Design the wheel for the middle stage of a three-stage fine-focus reduction in a microscope knob. Heights in mm from the outer face of the hub that carries the gears.

- It is fixed for good on a steel pinion's seat, 3.025 in diameter, from 0.1 to 3.6 high. No slip is allowed.
- It is driven by an acetal pinion of 11 teeth, module 0.4, 20 degrees, profile shift +0.35, with its axis 13.2 away. Those teeth stand from 0.2 to 4.4 high. Above them the acetal widens to a 5.6 shoulder.
- A 2.47 shaft passes 13.2 from the wheel's axis and must stay clear.
- Reduction in this mesh: 5 to 1.
- Torque on the seat: an estimated 31 N x 2.2 mm = 68 N mm at most.
- Light grease, 5 to 40 °C.
- 4,000 pieces a year.

Five to one against 11 teeth means 55, and 66 teeth of module 0.4 also give the 13.2 mm centre distance. The mating pinion is shifted by +0.35, so this wheel takes -0.35. Its tip diameter becomes 22.5 mm, which passes the neighbouring shaft with 0.7 mm to spare.

The wheel is 3.5 mm thick, the full length of its seat, and 3.4 mm of that meshes. It ends 0.8 mm below the acetal shoulder, which would otherwise foul the tooth tips.

The teeth carry only 68/11 = 6 N, so strength doesn't decide the material. The seat does: the 3 mm bore is pressed on with 0.025 mm of interference, and a plastic wheel would creep and lose its grip. Brass keeps it, cuts cleanly and runs well against acetal. The blank is turned and reamed, then hobbed. A plain disc without a boss is enough.

CAD program (build123d, mm):

```python
"""Planet wheel. z = 0 is its face toward the hub, 0.1 above the hub's outer face; +z points away from the hub."""

from math import acos, cos, degrees, pi, radians, sin, tan
from build123d import *

BACKLASH = 0.05
FINE_MODULE = 0.4
FINE_LARGE = 55
FINE_SHIFT = 0.35
CUT = Mode.SUBTRACT
UP = (0, 0, 1)
DOWN = (0, 0, -1)


def polar(r, angle, *z):
    return (r * cos(radians(angle)), r * sin(radians(angle)), *z)


def slope(angle):
    return tan(radians(angle))


def facing(at, way):
    return Location(Plane(at, z_dir=way))


def disc(d, z0, z1, at=(0, 0), draft=0, mode=Mode.ADD, on=Location()):
    """A round boss or hole, d across at z0 and narrowing by the draft toward z1."""
    plane, h = Plane(on * facing((*at, z0), UP if z1 > z0 else DOWN)), abs(z1 - z0)
    add(Solid.make_cone(d / 2, d / 2 - h * slope(draft), h, plane) if draft else Solid.make_cylinder(d / 2, h, plane), mode=mode)


def pad(sketch, z0, z1, draft=0, mode=Mode.ADD, on=Plane.XY):
    """A sketch extruded from z0 to z1, narrowing by the draft."""
    face = (on.offset(z0) * sketch).face()
    way = on.z_dir * (z1 - z0)
    extrude(face if face.normal_at().dot(way) > 0 else -face, way.length, taper=draft, mode=mode)


def teeth(module, count, z0, z1, shift=0, turned=0):
    """Involute teeth of 20 degrees, the first on +x."""
    pitch = module * count / 2
    base, tip, root = pitch * cos(radians(20)), pitch + module * (1 + shift), pitch - module * (1.25 - shift)
    involute = lambda r: tan(acos(min(1, base / r))) - acos(min(1, base / r))
    half = lambda r: degrees((module * (pi / 2 + 2 * shift * slope(20)) - BACKLASH) / (2 * pitch) + involute(pitch) - involute(r))
    flanks = [Edge.make_three_point_arc(*[polar(r, side * half(r)) for r in (root, (root + tip) / 2, tip)]) for side in (-1, 1)]
    lands = [Edge.make_line(polar(tip, -half(tip)), polar(tip, half(tip))), Edge.make_line(polar(root, half(root)), polar(root, 360 / count - half(root)))]
    pad(Face(Wire([edge.rotate(Axis.Z, turned + 360 * k / count) for k in range(count) for edge in flanks + lands])), z0, z1)


WHEEL_T = 3.5
WHEEL_BORE = 3

with BuildPart() as wheel:
    teeth(FINE_MODULE, FINE_LARGE, 0, WHEEL_T, -FINE_SHIFT)
    disc(WHEEL_BORE, 0, WHEEL_T, mode=CUT)

result = wheel.part
```
